Design the shelf that carries the avionics in a delivery drone's rear bay, above a sliding cargo drawer. Dimensions are from the midpoint between the two front support bosses, x to the right and y aft.

- Four 8 mm bosses for 2.9 mm screws: (±87, 0) and (±87, 90).
- Flight controller, 30 g, on rubber mounts with M3 studs: 30.5 mm square pattern, centred at (0, 18).
- Computer, 95 g, M3 from below: 58 × 49 mm pattern at (-32, 80).
- Radio, 70 g, M3 from below: 34 × 48 mm pattern at (48, 80).
- Side skins at x = ±99, with ribs reaching in to ±94. Leads must pass between shelf and skin.
- Bulkheads at y = -23 and 136. The drawer passes 7 mm below the shelf.
- The shelf goes in level from above, through a rim open to x = ±92 and between the cover's corner bosses, which leave y = -13 to 114 free.
- Damp air, 2 g loads, lowest reasonable mass. 30 a year.

The shelf carries about 0.2 kg, so 4 N at 2 g. I use 3 mm plywood, laser-cut and varnished against the damp. All the fixings are plain holes: 3.2 mm for the support screws and 3.4 mm for M3.

It measures 183 × 123 mm. The width clears the wall ribs by 2.5 mm and leaves 7.5 mm beside the skins for leads. On its way in, the shelf passes the rim with 0.5 mm on each side and the cover's bosses with 2 mm at each end.

Four rounded windows take out about a quarter of the area: two of 44 × 40 mm beside the flight controller, and one each under the computer and radio, inside their screw patterns. The narrowest section, through two windows, still has 47 mm of ply. With 2 N at the screws, at most 57 mm away, it sees 114 N mm on 70 mm³, or under 2 MPa.

The part in CadQuery (millimetres):

```python
"""Radio tray. The brief's y = 0 is y = 266 here; z = 0 is the shelf's underside."""

import cadquery as cq

CLEAR = {2: 2.2, 2.2: 2.5, 2.9: 3.2, 3: 3.4, 3.5: 3.9, 4: 4.5, 5: 5.4, 6: 6.4}
PLY = 3
TRAY_HALF = 91.5
TRAY_SCREW_X = 87
RADIO_TRAY, RADIO_TRAY_SCREWS = (255, 378), (266, 356)
PILOT_AT = (0, 284)
PILOT_HOLES = [(s * 15.25, t * 15.25) for s in (-1, 1) for t in (-1, 1)]
COMPUTER_AT, COMPUTER_HOLES = (-32, 346), [(s * 29, t * 24.5) for s in (-1, 1) for t in (-1, 1)]
RADIO_AT, RADIO_HOLES = (48, 346), [(s * 17, t * 24) for s in (-1, 1) for t in (-1, 1)]


def centred(size, at, r):
    """A sheet-thick block with rounded corners, centred on (x, y)."""
    return (
        cq.Workplane("XY")
        .box(size[0], size[1], PLY, centered=(True, True, False))
        .edges("|Z")
        .fillet(r)
        .translate((at[0], at[1], 0))
    )


def shifted(spots, by):
    return [(u + by[0], v + by[1]) for u, v in spots]


tray = (
    centred((2 * TRAY_HALF, RADIO_TRAY[1] - RADIO_TRAY[0]), (0, sum(RADIO_TRAY) / 2), r=4)
    .faces(">Z")
    .workplane(origin=(0, 0, PLY))
    .pushPoints([(s * TRAY_SCREW_X, y) for s in (-1, 1) for y in RADIO_TRAY_SCREWS])
    .hole(CLEAR[2.9])
    .pushPoints(shifted(PILOT_HOLES, PILOT_AT) + shifted(COMPUTER_HOLES, COMPUTER_AT) + shifted(RADIO_HOLES, RADIO_AT))
    .hole(CLEAR[3])
)
for s in (-1, 1):
    tray = tray.cut(centred((44, 40), (s * 52, 286), r=8))
for size, at in (((46, 36), COMPUTER_AT), ((22, 36), RADIO_AT)):
    tray = tray.cut(centred(size, at, r=6))

result = tray
```
